Ninety of these sheets form the fixed core of a wheel motor, 45 mm long, so 270,000 are needed a year. Measured from the motor's axis, the core sits on an 87.94 mm seat with a groove 6 mm wide and 1.47 mm deep at 90°, and runs inside forty magnets whose faces lie on a 141 mm circle; 36 coils, every 10° from 0°, go on over a 0.25 mm coat, each with twelve turns of 1.3 mm wire at 1.4 mm pitch and four more on top. Three sensors, 4.1 mm wide and 1.5 mm thick, face the magnets at 135°, 165° and 195°, centred at 69.05 mm radius, and the core passes on up to 51 N m at no more than 180 rpm, warm but dry.

At 270,000 a year a stamping die is the natural choice. The field alternates at 20 pole pairs x 3 turns a second = 60 Hz, for which 0.5 mm electrical steel is thin enough.

The outside is 140 mm, which leaves a 0.5 mm air gap. Teeth are 5 mm wide with parallel sides, so the turns lie straight. Once coated, their sides run 16.6 mm from root to shoe. Twelve turns need 16.7 mm, and fit because the shoe slopes away from the last one. The slot mouth is 3.2 mm, wide enough for the 1.3 mm wire to enter. The sensors fall on slots, so the tooth tips are notched there to 4.16 mm.

A tab 5.9 mm wide and 1.4 mm high enters the seat's groove and takes the torque. Behind the slots 6.8 mm of yoke remain, room for six half-sheared pegs of 2.5 mm. Each is 0.02 mm tight in the next sheet, so the sheets leave the press locked together. If every sheet had pegs, each core would lock onto the next one too. So the die pierces six 2.5 mm holes right through one sheet in ninety, the end sheet whose pegs would stand free, in place of those pegs. Its neighbour's pegs hold it by these holes, and each core leaves the press as a pack of its own. The model builds this sheet as `end_sheet`; its result is one of the other 89.

The model, in CadQuery:

```python
"""Lamination."""

from math import cos, radians, tan
import cadquery as cq

GLUE_LINE = 0.03
STATOR_R = 70
TEETH = 36
LAMINATION_T = 0.5
TOOTH_ANGLE = 360 / TEETH
CORE_BORE, TOOTH_W, ROOT_R, SHOE_R, TIP_T, SLOT_MOUTH = 88, 5, 50.8, 67.9, 0.8, 3.2
TAB_W = 5.9
TAB_H = 1.4
INTERLOCKS, INTERLOCK_R, INTERLOCK_D, INTERLOCK_H, INTERLOCK_PRESS = 6, 47, 2.5, 0.3, 0.02
GROUP_TEETH = 3
PHASE_ANGLE = GROUP_TEETH * TOOTH_ANGLE
HALL_ANGLE = 165
HALL_BODY = (1.5, 4.1, 3)
HALL_R = 69.05


def lean(depth, angle):
    return depth * tan(radians(angle))


def mirrored(corners):
    return [(x, -y) for x, y in reversed(corners)]


HALL_ANGLES = (-PHASE_ANGLE, 0, PHASE_ANGLE)  # from HALL_ANGLE; a third of an electrical period apart


def slot():
    """The slot between two parallel-sided teeth, about +x."""
    def flank(r):
        return r, lean(r, TOOTH_ANGLE / 2) - TOOTH_W / 2 / cos(radians(TOOTH_ANGLE / 2))

    half = [flank(ROOT_R), flank(SHOE_R),
            (STATOR_R - TIP_T, SLOT_MOUTH / 2), (STATOR_R + 0.5, SLOT_MOUTH / 2)]
    return (
        cq.Workplane("XY")
        .polyline(half + mirrored(half)).close()
        .extrude(LAMINATION_T)
        .edges("|Z").filter(lambda e: e.Center().x < SHOE_R + TIP_T / 2)
        .fillet(0.6)
        .val()
    )


def hall_notch():
    half = [(HALL_R - HALL_BODY[0] / 2, HALL_BODY[1] / 2 + GLUE_LINE), (STATOR_R + 0.5, HALL_BODY[1] / 2 + GLUE_LINE)]
    return cq.Workplane("XY").polyline(half + mirrored(half)).close().extrude(LAMINATION_T).val()


tab = (
    cq.Workplane("XY")
    .center(0, CORE_BORE / 2)
    .rect(TAB_W, 2 * TAB_H)
    .extrude(LAMINATION_T)
    .edges("|Z").fillet(0.4)
)
slot_cutter = slot()
slots = (
    cq.Workplane("XY")
    .polarArray(0, TOOTH_ANGLE / 2, 360, TEETH)
    .eachpoint(lambda loc: slot_cutter.moved(loc))
)
notch_cutter = hall_notch()
hall_notches = (
    cq.Workplane("XY")
    .pushPoints([cq.Location((0, 0, 0), (0, 0, 1), HALL_ANGLE + a) for a in HALL_ANGLES])
    .eachpoint(lambda loc: notch_cutter.moved(loc))
)

blank = (
    cq.Workplane("XY")
    .circle(STATOR_R)
    .circle(CORE_BORE / 2)
    .extrude(LAMINATION_T)
    .union(tab)
    .cut(slots)
    .cut(hall_notches)
)

# half-sheared pegs lock each sheet into the next
pegs = (
    cq.Workplane("XY", origin=(0, 0, LAMINATION_T))
    .polarArray(INTERLOCK_R, 0, 360, INTERLOCKS)
    .circle((INTERLOCK_D + INTERLOCK_PRESS) / 2)
    .extrude(INTERLOCK_H)
)
sockets = (
    cq.Workplane("XY")
    .polarArray(INTERLOCK_R, 0, 360, INTERLOCKS)
    .circle(INTERLOCK_D / 2)
    .extrude(INTERLOCK_H)
)
lamination = blank.union(pegs).cut(sockets)

result = lamination
```
